Background: a submerged jet-pump motor on a rescue robot needs its aft end closed and its main bearings held. The rotor runs only 0.6 mm from the stator.

Datum: the motor can's aft face, with depths measured forward into the can.

- The can is 64 mm outside and 54 mm inside, widened to 54.5 mm over its last 10 mm. Three M4 screws come through it 7 mm deep, at 30, 150 and 270 degrees. A 50 x 2 mm O-ring seals the housing in the 54 mm bore.
- Two bearings, 10 x 26 x 8 mm, lie between 1 and 17 mm deep.
- A seal cap closes the aft side 5 mm behind the datum. Its 25.95 mm plug reaches the bearings, with a 25 x 2 mm O-ring round it.
- Seal cap and pump duct take three M4 screws each, evenly spaced on a 43 mm circle: the cap's at 0, 120 and 240 degrees, the duct's at 60, 180 and 300.
- Thrust is about 220 N forward. Sea water outside. Yearly need: 1,200.

With a 0.6 mm air gap, the bearing seat must run true to the plug that centres the housing in the can. Both are turned from 6061 bar in one chucking, and the part is then hard-anodised. All sizes here are finished sizes: a 0.05 mm coat grows outward by half its thickness, so the seat is turned to 26.05 mm and the plug to 53.9 mm. The threads are plugged against the coat, and their screws are set in sealing compound.

The plug is 53.95 mm across, 0.05 mm under the can's bore, and carries an O-ring groove. Behind it a 54.25 mm neck fills the can's wider mouth, and a 64 mm collar, 5 mm thick, stops on the can's face.

The bearings slide into a 26 mm seat against a lip with a 22 mm bore. Forward thrust lands on that lip: 220 N over 151 mm² is 1.5 MPa. A wider counterbore at the aft end holds the cap's O-ring.

Six axial M4 holes serve cap and duct. The three radial holes for the can's screws lie halfway between them, so the drillings don't meet.

CAD program (FreeCAD, mm):

```python
"""Bearing housing. Z runs aft from the can's front face; the datum, the can's aft face, is at z = CAN_L."""

import math

import FreeCAD as App
import Part
from FreeCAD import Vector

CAN_SCREWS = (30, 150, 270)
HOUSING_THREADS = (9, 7)
CAN_D = 64
CAN_L = 122
CAN_AFT_BORE = 54
PLAY = 0.05
CAN_SCREW_ZS = (8, CAN_L - 7)
GROOVE_W = 2.65
GROOVE_DEPTH = 1.6
NECK_STEP = 0.15
NECK_L = 10
MAIN_BEARING = (10, 26, 8, 15.1)
HOUSING_Z = 102
LIP = 3
COLLAR = 5
HOUSING_BOLT_R = 21.5
BEARINGS_Z, HOUSING_END = HOUSING_Z + LIP, CAN_L + COLLAR
SEAL_BORE = 22


def ring_of(radius, count, start=0):
    """Evenly spaced points of a bolt circle."""
    return [(radius * math.cos(a), radius * math.sin(a)) for a in (math.radians(start + 360 * k / count) for k in range(count))]


def half_section(points):
    """The half section (radius, height) of a round piece, to be revolved about Z."""
    corners = [Vector(r, 0, z) for r, z in points]
    return Part.Face(Part.makePolygon(corners + corners[:1]))


PITCH = {3: 0.5, 4: 0.7, 5: 0.8}


def turned(points):
    return half_section(points).revolve(Vector(0, 0, 0), Vector(0, 0, 1), 360)


def drilled_depth(size, thread):
    return thread + 3 * PITCH[size]


def tapped(size, thread):
    """A blind tapped hole sunk from z = 0, with its drill's run-on and point."""
    core, deep = (size - PITCH[size]) / 2, drilled_depth(size, thread)
    return turned([(0, 1), (0, -deep - 0.6 * core), (core, -deep), (core, -thread), (size / 2, -thread), (size / 2, 1)])


def radial(angle, r, z):
    """A place on a cylinder, with its z pointing outward."""
    turn = App.Rotation(Vector(0, 0, 1), angle)
    return App.Placement(turn.multVec(Vector(r, 0, z)), turn * App.Rotation(Vector(0, 1, 0), 90))


def gland(r, z):
    """Corners of an O-ring groove that starts at z on a spigot of radius r."""
    return [(r, z), (r - GROOVE_DEPTH, z), (r - GROOVE_DEPTH, z + GROOVE_W), (r, z + GROOVE_W)]


PLUG_R = (CAN_AFT_BORE - PLAY) / 2
HOUSING_NECK_R = PLUG_R + NECK_STEP
HOUSING_NECK = [(PLUG_R, CAN_L - NECK_L), (HOUSING_NECK_R, CAN_L - NECK_L + 0.6), (HOUSING_NECK_R, CAN_L)]
HOUSING_OUTSIDE = [(PLUG_R - 0.6, HOUSING_Z), (PLUG_R, HOUSING_Z + 1.5), *gland(PLUG_R, BEARINGS_Z), *HOUSING_NECK,
                   (CAN_D / 2, CAN_L), (CAN_D / 2, HOUSING_END - 0.3), (CAN_D / 2 - 0.3, HOUSING_END)]
HOUSING_INSIDE = [(MAIN_BEARING[1] / 2 + GROOVE_DEPTH + 0.3, HOUSING_END), (MAIN_BEARING[1] / 2 + GROOVE_DEPTH, HOUSING_END - 0.3),
                  (MAIN_BEARING[1] / 2 + GROOVE_DEPTH, HOUSING_END - GROOVE_W), (MAIN_BEARING[1] / 2 + 0.3, HOUSING_END - GROOVE_W),
                  (MAIN_BEARING[1] / 2, HOUSING_END - GROOVE_W - 0.3), (MAIN_BEARING[1] / 2, BEARINGS_Z), (SEAL_BORE / 2, BEARINGS_Z), (SEAL_BORE / 2, HOUSING_Z)]

housing = turned(HOUSING_OUTSIDE + HOUSING_INSIDE)
neck_root = [e for e in housing.Edges if isinstance(e.Curve, Part.Circle)
             and abs(e.Curve.Radius - HOUSING_NECK_R) < 1e-4 and abs(e.Curve.Center.z - CAN_L) < 1e-4]
housing = housing.makeFillet(0.4, neck_root)

holes = [tapped(4, HOUSING_THREADS[0]).translated(Vector(x, y, HOUSING_END)) for x, y in ring_of(HOUSING_BOLT_R, 6)]
holes += [tapped(4, HOUSING_THREADS[1]).transformed(radial(a, HOUSING_NECK_R, CAN_SCREW_ZS[1]).toMatrix()) for a in CAN_SCREWS]
for hole in holes:
    housing = housing.cut(hole)

result = housing
Part.show(result)
```
